- Carries the rubber buffer that stops a printer's carriage at the top of its lift.
- Datum: the top front edge of the mast's upper cross member, a slotted profile 30 mm deep with its top slot 15 mm behind the edge.
- The buffer hangs below, its axis 32 mm ahead of the edge. It is 20 mm in diameter, with an M6 stud 8 mm long.
- The buffer's base must be level with the member's top face.
- On one side a belt idler's cheek stands 23.9 mm from the buffer's axis; touching it is allowed.
- Load: 11.4 kg arriving at 0.6 m/s with the motor still pushing. Allow 1,000 N upward.
- It must be removable, for the buffer may later move higher.
- Yearly need: 300.

A flat plate lying on the member puts the buffer's base at the right level by itself. It is laser-cut from 8 mm 6061-T6, then drilled and tapped in a jig. The 8 mm gives the stud its full thread.

The plate is 74 mm long, from the member's rear edge to 12 mm beyond the buffer's axis. Its width of 47.8 mm fills the space up to the idler's cheek, with the buffer in the middle.

Two M6 screws, 24 mm apart, go into slot nuts, so it comes off without a mark. An upward blow pivots the plate on its rear edge: 1,000 N x 62 / 15 mm gives about 2,070 N on each screw. Bending is greatest at the screws, 1,000 N x 47 mm = 47 N m. There 34.6 mm of width is left, and the stress is about 127 MPa, half of what this alloy yields at.

The part in FreeCAD (millimetres):

```python
"""Buffer plate.

The origin is on the floor, midway between the mast's columns. The brief's datum edge runs along x at y = 0, z = 1414;
ahead of it is -y, and the buffer's axis is at x = 40.
"""

import FreeCAD as App
import Part
from FreeCAD import Vector

CLEAR = {3: 3.4, 4: 4.5, 5: 5.5, 6: 6.6, 8: 9}
PROFILE_W = 30
SLOT_1 = PROFILE_W / 2
TOP_CROSS_Z = 1384
BELT_X = -12
LEDGE = TOP_CROSS_Z + PROFILE_W
CHEEK_T = 12
JACK_X = 22.1
BUFFER_AT = (40, -32)
CARRIAGE_T = 8


def about(middle, size):
    return middle - size / 2, middle + size / 2


BUFFER_PLATE_SCREWS = [Vector(x, SLOT_1, LEDGE) for x in about(BUFFER_AT[0], 24)]

x0, x1 = about(BUFFER_AT[0], 2 * (BUFFER_AT[0] - BELT_X - JACK_X) - CHEEK_T)
y0, y1 = BUFFER_AT[1] - 12, PROFILE_W

plate = Part.makeBox(x1 - x0, y1 - y0, CARRIAGE_T, Vector(x0, y0, LEDGE))
corners = [e for e in plate.Edges if abs(e.CenterOfMass.z - (LEDGE + CARRIAGE_T / 2)) < 0.01]
plate = plate.makeFillet(3, corners)

holes = [Part.makeCylinder(CLEAR[6] / 2, CARRIAGE_T, p) for p in BUFFER_PLATE_SCREWS]
holes.append(Part.makeCylinder(6 / 2, CARRIAGE_T, Vector(*BUFFER_AT, LEDGE)))

result = plate.cut(holes)
Part.show(result)
```
